This bracket anchors the floating cutting deck of a robotic mower to the floor of its dry body; 30,000 are needed a year. Measure from the centreline, from the tops of the floor's bosses (z 0) and from the pivot line (y 0, forward positive). Two cross pins of 4.96 mm lie at z 27 and 47, and carry links whose arms begin at x ±39.2. On the right, a lever with a hub from x 26.8 to 34.1 also turns on the lower pin. The floor offers four bosses for 3.9 mm screws at x ±16, y -11 and 9, and two 3 mm pegs at x ±29, y -13.5. A 13 mm coil spring stands at y 23. When the deck hits a root, the lower pin is pushed back with 570 N while the upper one is pulled forward with 480 N. Play at the pins makes the blades nod, so it must stay below 0.05 mm.

The pins need accurate, stiff eyes 20 mm apart, high above a small foot. I mould the bracket in PA6-GF30 and ream the eyes to 5.00 mm afterwards, because a moulded hole won't hold 0.04 mm of play.

Two outer ears, 4.4 mm thick at the root, stand just inside the links. At the lower eye each one bends with 480 × 20 / 2 = 4.8 N m. It is about 18 mm wide there, which gives some 24 MPa. A third, shorter ear stands inside the lever, so that the lower pin is held on both sides of it. A cross wall 2.6 mm thick ties the ears together against side loads.

The foot is a 78 × 34 × 3 mm plate with a shallow bite out of its front edge for the spring. One peg enters a round hole and the other a slot, so the pegs locate the plate without fighting over their spacing.

The model, in CadQuery:

```python
"""Link bracket, drawn where it sits in the mower: the tops of the floor's bosses lie at z = 131, and the pivot line at y = -263."""

import math
import cadquery as cq

WALL = 3  # thickness of the foot
PIN_DRAFT = 0.6  # degrees, ears and cross wall
CLEAR_D = 4.4
PIVOT_Y = -263
LINK_Z = (158, 178)
LINK_BORE = 5
LINK_LEAD = 0.5
EAR_X, EAR_TOP, INNER_EAR_X = (34.5, 38.9), 185, (22.6, 26.4)
BRACKET_Z = 131
BRACKET_SCREWS = [(-16, -274), (16, -274), (-16, -254), (16, -254)]
BRACKET_PEGS, BRACKET_PEG_D = [(-29, -276.5), (29, -276.5)], 3
BALANCE_Y = -240


def drafted(x0, x1, y0, y1, root, tip):
    """An extrusion that narrows from root to tip."""
    return (
        cq.Workplane("XY", origin=((x0 + x1) / 2, (y0 + y1) / 2, root))
        .rect(x1 - x0, y1 - y0)
        .extrude(tip - root, taper=PIN_DRAFT)
    )


def upright(y, root, tip, foot, across=EAR_X, radius=7):
    """A drafted plate that carries link pins."""
    side = [(y - foot, root), (y - radius, tip), (y + radius, tip), (y + foot, root)]
    return (
        cq.Workplane("YZ", origin=(20, 0, 0))
        .polyline(side)
        .close()
        .extrude(25)
        .faces(">Z")
        .edges("|X")
        .fillet(radius - 0.5)
        .intersect(drafted(*across, y - 30, y + 30, root, tip + 1))
    )


def eyes(y, z, outer):
    """The reamed eyes of one pin, with a lead-in at both outer faces."""
    bore = LINK_BORE / 2
    mouth = bore + LINK_LEAD + 1
    return (
        cq.Workplane("XY", origin=(0, y, z))
        .polyline([
            (-outer - 1, 0),
            (-outer - 1, mouth),
            (LINK_LEAD - outer, bore),
            (outer - LINK_LEAD, bore),
            (outer + 1, mouth),
            (outer + 1, 0),
        ])
        .close()
        .revolve(360, (0, 0), (1, 0))
    )


def ear_face(z, root):
    """How far out the outer face of an upright lies at that height."""
    return EAR_X[1] - math.tan(math.radians(PIN_DRAFT)) * (z - root)


def bracket_moulding():
    floor = cq.Workplane("XY", origin=(0, 0, BRACKET_Z))
    foot = (
        floor.center(0, -264)
        .rect(78, 34)
        .extrude(WALL)
        .edges("|Z")
        .fillet(4)
    )
    foot = foot.cut(floor.pushPoints(BRACKET_SCREWS).circle(CLEAR_D / 2).extrude(WALL))
    foot = foot.cut(floor.center(0, BALANCE_Y).circle(9).extrude(WALL))
    # a slot and a hole for the floor's pegs
    peg_d = BRACKET_PEG_D + 0.2
    foot = foot.cut(floor.pushPoints(BRACKET_PEGS[:1]).slot2D(1 + peg_d, peg_d).extrude(WALL))
    foot = foot.cut(floor.pushPoints(BRACKET_PEGS[1:]).circle(peg_d / 2).extrude(WALL))

    root = BRACKET_Z + 1
    ear = upright(PIVOT_Y, root, EAR_TOP, 11)
    inner_ear = upright(PIVOT_Y, root, LINK_Z[0] + 7, 9, INNER_EAR_X)
    cross_wall = drafted(-36, 36, PIVOT_Y - 1.3, PIVOT_Y + 1.3, root, LINK_Z[0] - 8)
    return foot.union(ear).union(ear.mirror("YZ")).union(inner_ear).union(cross_wall)


bracket = bracket_moulding()
for z in LINK_Z:
    bracket = bracket.cut(eyes(PIVOT_Y, z, ear_face(z, BRACKET_Z + 1)))

result = bracket
```
